Design the body of a switchgear cabinet that hangs on steel straps on a test stand's frame: back, sides and the upright edges of the front frame. Floor and roof are separate sheets, 1.52 mm thick, that close its ends; with them the cabinet is 600 mm high. Datum: the middle of the back.

- It hangs on four M8 threads at ±220 by ±277 mm.
- A mounting panel, 484 x 536 mm, comes in from the front with its gear, which reaches 141 mm from the back. Wires need another 40 mm in front of that. Four M8 studs at ±228 by ±257 mm hold the panel, and a fifth, 270 mm right of the middle and 220 mm below it, takes the earth wire; all are welded to the inside of the back afterwards and need no holes.
- The door is 600 x 600 mm. Two hinges sit on the right side at ±200 mm; their 4.2 mm tapping screws are 17 mm behind the front. Two M6 lock screws enter the front 264 mm left of the middle, at ±158 mm.
- A door seal runs round the front on a 582 mm square. It presses on a rim of 1.52 mm sheet that is welded on edge to the front, so there must be a flat land under it at both sides.

Dusty hall, contents about 20 kg. Four a year.

One sheet can form the back, both sides and the front frame's upright edges, which leaves no seams for dust along the height. It is laser-cut from 1.52 mm DC01 and bent four times: lips first, then sides, as the finished sides would block the lips' bends.

The body is 600 mm wide and 597 mm high, which leaves room for the two end sheets. At 190 mm deep, it has about 47 mm in front of the tallest gear for wires.

The lips are 52 mm wide. That leaves a mouth of 496 mm, so the 484 mm panel goes in with 6 mm each side. It also puts the seal's line and both lock screws on flat metal. Thin sheet can't hold an M6 thread, so the lock holes are 8.7 mm for clinch nuts. The hinges' holes are 3.3 mm for tapping screws, and four 9 mm holes in the back take the M8s.

The model, in build123d:

```python
"""Cabinet shell, lying on its back: y runs up the cabinet, and z from the back to the door."""

from functools import cache
from build123d import *

def grid(xs, ys):
    return [(x, y) for x in xs for y in ys]


def pair(size):
    return -size, size


def mirrored(half):
    """A whole outline from the corners of its right half."""
    return [*half, *[(-c[0], *c[1:]) for c in half[::-1]]]


CLEAR = {3: 3.4, 4: 4.5, 5: 5.5, 6: 6.6, 8: 9, 10: 11, 12: 13.5, 16: 17.5, 20: 22, 24: 25}
CABINET = 600
CABINET_D = 190
SHEET_T = 1.52
SHEET_R = 2
SHELL_LIP = 52
SHELL_H = CABINET - 2 * SHEET_T
HINGE_YS = pair(200)
HINGE_SPAN = 24
HINGE_IN = 7
TAPPING_HOLE = 3.3
CLINCH_HOLE = 8.7
CABINET_SCREWS = grid(pair(220), pair(277))
LOCKS = grid([-264], pair(158))
HIGH = (Align.CENTER, Align.CENTER, Align.MAX)
CUT = Mode.SUBTRACT


def top(z):
    return Plane.XY.offset(z)


def facing_x(x, way=1):
    return Plane((x, 0, 0), x_dir=(0, way, 0), z_dir=(way, 0, 0))


def spots(face, points):
    return [face.location * Pos(*p) for p in points]


def holes(face, points, d, depth):
    """Holes sunk into a face."""
    with Locations(*spots(face, points)):
        Cylinder(d / 2, depth, align=HIGH, mode=CUT)


def outline(corners, plane=Plane.XY):
    """A sketch through corners; a third number rounds the corner."""
    with BuildSketch() as sketch:
        Polygon(*[c[:2] for c in corners], align=None)
        for c in corners:
            if len(c) > 2:
                fillet(sketch.vertices().sort_by_distance((*c[:2], 0))[0], c[2])
    return plane * sketch.sketch


def bent(centre):
    """The section of a sheet with square bends, from the corners of its outside and inside."""
    return outline([(x, y, *([SHEET_R + SHEET_T] if kind == "out" else [SHEET_R] if kind == "in" else [])) for x, y, kind in centre], Plane.XZ)


def hinge_screws(z):
    return [(y, z) for y in HINGE_YS]


@cache
def make_cabinet_shell():
    x, lip, t = CABINET / 2, CABINET / 2 - SHELL_LIP, SHEET_T
    half = [(x, 0, "out"), (x, CABINET_D, "out"), (lip, CABINET_D, "end"), (lip, CABINET_D - t, "end"), (x - t, CABINET_D - t, "in"), (x - t, t, "in")]
    with BuildPart() as part:
        extrude(bent(mirrored(half)), amount=SHELL_H / 2, both=True)
        holes(top(t), CABINET_SCREWS, CLEAR[8], t)
        holes(top(CABINET_D), LOCKS, CLINCH_HOLE, t)
        holes(facing_x(x), hinge_screws(CABINET_D - HINGE_SPAN + HINGE_IN), TAPPING_HOLE, t)
    return part.part


result = make_cabinet_shell()
```
